Four rods hang from a lifting plate and slide in fixed bushes, to keep the plate from shifting sideways. Design the rod.

Zero is the plate's underside; the plate is 15 mm thick. One plate hole is 16 mm and locates; the other three are 18 mm. A washer and an M8 screw come from above. The bush is bronze, 25 mm long, with a bore of 24.95 mm once pressed in. With the plate down, the bush's top is 1 mm below zero; the plate then rises 60 mm. The bore below the bush is closed 128 mm under zero.

One rod also works two limit switches beside its bore, centred 119 and 63 mm below zero with the plate down. The lower end must just cover the first when down, and have just left the second when up.

Side load: 700 N per rod. Dusty hall, grease. 800 a year.

A sliding rod in bronze wants a hard, smooth surface, so I start from hardened shafting, turn the ends and grind the running part to 24.85 mm. That leaves 0.1 mm of play in the pressed-in bush.

The switches set the length. At 120 mm below the plate, the end is 1 mm past the first switch's centre when down and 3 mm above the second's when up. It stays at least 7 mm off the closed bottom, and fills the bush over the whole stroke.

On top, a spigot of 15.97 mm fits the locating hole and floats in the three wider ones. It is 14 mm long, 1 mm less than the plate, so the washer clamps the plate against the rod's shoulder and not against the spigot. The M8 thread is 18 mm deep.

With the plate up, the load acts 73.5 mm from the bush's middle: 51 Nm, or 35 MPa at the shoulder.

CAD program (OpenSCAD, mm):

```openscad
// Guide rod.

$fn = 96;

LEAD_IN = 0.5;
PITCH = 1.25;  // M8
PLATE_T = 15;
BUSH_BORE = 25;
SLIDE_PLAY = 0.15;
ROD_L = 120;
ROD_PILOT = 16;
eps = 0.01;

// (r, z) round the turned rod; each outer corner gets a lead-in chamfer.
module half_section() {
    r = (BUSH_BORE - SLIDE_PLAY) / 2;
    pilot_r = (ROD_PILOT - 0.03) / 2;
    top = PLATE_T - 1;
    polygon([
        [0, -ROD_L],
        [r - LEAD_IN, -ROD_L],
        [r, -ROD_L + LEAD_IN],
        [r, -LEAD_IN],
        [r - LEAD_IN, 0],
        [pilot_r, 0],
        [pilot_r, top - LEAD_IN],
        [pilot_r - LEAD_IN, top],
        [0, top]
    ]);
}

// A hole that runs down the z axis.
module bore(diameter, depth) {
    translate([0, 0, -depth])
        cylinder(d = diameter, h = depth + eps);
}

// Blind thread, drilled three pitches deeper.
module tapped(thread, pitch, depth) {
    bore(thread, depth);
    bore(round((thread - pitch + 0.01) * 10) / 10, depth + 3 * pitch);
}

difference() {
    rotate_extrude() half_section();
    translate([0, 0, PLATE_T - 1]) tapped(8, PITCH, 18);
}
```
